- One of four springs that let a robotic mower's shell yield to an obstacle in any direction and then centre itself.
- Datum: the lower seat, z 0. The upper seat is at z 32.2, and the shell pushes sideways on a ball at z 52.
- Wanted: about 2.25 N/mm at the ball, over 10 mm of travel.
- When the mower is lifted, the same spring carries up to 190 N in tension.
- Each seat has a plastic peg, 9 mm long and 11.44 mm across at its core. The pegs' outside can be shaped to suit the spring.
- A rubber boot surrounds it, 18.6 mm inside at its narrowest.
- Wet grass and condensation.
- 80,000 a year.

Since the spring must also pull, its ends need a positive hold. I leave the coil open, with a 4.2 mm pitch, and screw its ends onto matching threads on the two pegs. There are no hooks to form or break.

The wire is 2.8 mm on a 14.2 mm mean diameter. It is 11.4 mm inside, so it grips the 11.44 mm cores, and 17 mm outside, clear of the boot. Coiling scatters by about 0.1 mm either way, which is more than that 0.04 mm, so the inside must be ordered as 11.4 +0/-0.2 mm, or many springs would sit loose. Seven turns fill the 32.2 mm. The pegs take up 18 mm of it and leave a little over three turns free to bend.

At full travel the ball pushes with 22.5 N, 43 mm above the lower peg's end: 0.97 N m, or about 450 MPa in the wire. A 190 N lift puts about 400 MPa of shear on the coil's inner side. Hard-drawn 301 stainless carries both and doesn't rust in the damp. The spring is coiled from wire, with plain cut ends.

The part in CadQuery (millimetres):

```python
"""Post spring, about z. Heights are over the lawn: the lower seat, the brief's z 0, lies at POST_SEAT_Z, 103."""

import math

import cadquery as cq

FLOOR_Z = 100
POST_WIRE, POST_COIL_R, POST_PITCH, POST_TURNS = 2.8, 7.1, 4.2, 7
BOOT_CUFF_L = 3
POST_SEAT_Z = FLOOR_Z + BOOT_CUFF_L


def post_coil(radius, wire, start, turns):
    """Wire along the post spring's helix, from so many turns after its lower end."""
    z = POST_SEAT_Z + POST_WIRE / 2 + start * POST_PITCH
    path = cq.Wire.makeHelix(POST_PITCH, turns * POST_PITCH, radius, cq.Vector(0, 0, z))
    section = cq.Plane(origin=(radius, 0, z), xDir=(1, 0, 0), normal=(0, 2 * math.pi * radius, POST_PITCH))
    return (
        cq.Workplane(section)
        .circle(wire / 2)
        .sweep(path, isFrenet=True)
        .rotate((0, 0, 0), (0, 0, 1), 360 * start)
    )


result = post_coil(POST_COIL_R, POST_WIRE, 0, POST_TURNS)
```
